In a cryogenic stage, a row of balls runs between two facing rails, on the moving carriage and on a fixed spring leaf. Design one rail for both places, 600 a year.

Sizes are in mm from the row's middle: x along the travel, y towards the seat, z up.

- Balls: four, zirconia, 2 in diameter, at 2.5 pitch. Against each rail they roll ±0.75, and cage creep and slack add up to 0.2.
- Cage: face at y 0.4, must not rub.
- Seats: flat, at y 1.8, with a shoulder at z 1.3 to bond against. The carriage's is 9 long, the leaf's 6.
- Room: x ±5.2, and down to z −1.5.

The leaf presses the row together with 10 N. The rail must guide the balls in y and z, dry, in vacuum, at 1 K to 127 °C and 30 T.

Each ball carries 10/4 = 2.5 N. In a 90° V that is 2.5/(2 × cos 45°) = 1.8 N at each contact, which I estimate at 1.6 GPa, still to be tested. Hardened steel is magnetic, so the rail is zirconia, like the balls.

It is pressed, milled green and fired. Then the back, edges and raceway are diamond ground, because they set the balls' position. The V runs out at both ends to let the wheel through, and its 0.6 root radius stays 0.17 clear of the balls.

The outermost ball centre can reach 3.75 + 0.75 + 0.2 = 4.7. A length of 10 keeps it 0.3 inside the end.

The front face lies at y 0.5, 0.1 clear of the cage, so the rail is 1.3 thick, with 0.63 left behind the root. It is 2.6 high and symmetrical about the row. Turned over, the same piece fits the opposite seat.

The model, in OpenSCAD:

```openscad
// Back rail. The origin is the middle of the row of balls.

$fn = 96;

SIDE = 16;
HALF = SIDE / 2;
BALL_D = 2;
ROW_GAP = 1;
RACE_L = 10;
RACE_H = 2.6;
RACE_T = 1.3;
RACE_ROOT_R = 0.6;

stock = 0;

// 90 degree Vs with round roots, either side of a row of balls on the x axis; stock is left for grinding.
module race_groove(stock) {
    side = BALL_D - 2 * stock;
    root_r = RACE_ROOT_R - 3 * stock;
    rotate([90, 0, 90])
        linear_extrude(height = 2 * HALF, center = true)
            rotate(45)
                offset(r = root_r)
                    square(side - 2 * root_r, center = true);
}

difference() {
    translate([-RACE_L / 2, ROW_GAP / 2, -RACE_H / 2 - stock])
        cube([RACE_L, RACE_T + stock, RACE_H + 2 * stock]);
    race_groove(stock);
}
```
